- Clamps a tie rod at the rear face of a hydraulic breaker's body, four to a breaker, 3,200 a year.
- Rod: M16 x 2, standing 30.4 mm out of the face.
- Under the nut: a wedge-lock washer pair, 17 mm bore, 25.4 mm outside, 3.4 mm thick. The whole washer must be covered.
- The rod's centre lies 14 mm from two edges of the block, and the next rods are 72 mm away.
- Tightened to 150 N m, which gives about 47 kN, with a socket from behind.
- Constant hammering, rain and concrete dust.

The washer pair locks only if its whole face is pressed, and the block's edge is close. So the nut starts with a round collar, 26.5 mm across and 9 mm high. It covers the 25.4 mm washer and stays inside the 14 mm to the edge.

Above it the nut widens to a 27 mm hexagon. The corners, 31.2 mm across, overhang the edge by up to 1.6 mm, but they begin well above the face.

The nut is 27 mm long, so it uses all the thread that stands out: 1.7 diameters of engagement. It is turned from 42CrMo4, tapped and zinc plated against rain.

The model, in CadQuery:

```python
"""Rod nut."""

from math import sqrt
import cadquery as cq

ROD_D = 16
ROD_NUT_AF, ROD_NUT_L, COLLAR_D, COLLAR_L = 27, 27, 26.5, 9
ROD_NUT_R = ROD_NUT_AF / sqrt(3)
ROD_NUT_OUT = [(COLLAR_D / 2, 0), (COLLAR_D / 2, COLLAR_L), (ROD_NUT_R + 0.5, COLLAR_L + 1.6), (ROD_NUT_R + 0.5, ROD_NUT_L - 1.8), (COLLAR_D / 2 - 0.5, ROD_NUT_L)]

turned = (
    cq.Workplane("XZ")
    .polyline([(ROD_D / 2, 0), *ROD_NUT_OUT, (ROD_D / 2, ROD_NUT_L)])
    .close()
    .revolve(360, (0, 0, 0), (0, 1, 0))
)

nut = cq.Workplane("XY").polygon(6, 2 * ROD_NUT_R).extrude(ROD_NUT_L).intersect(turned)

result = nut
```
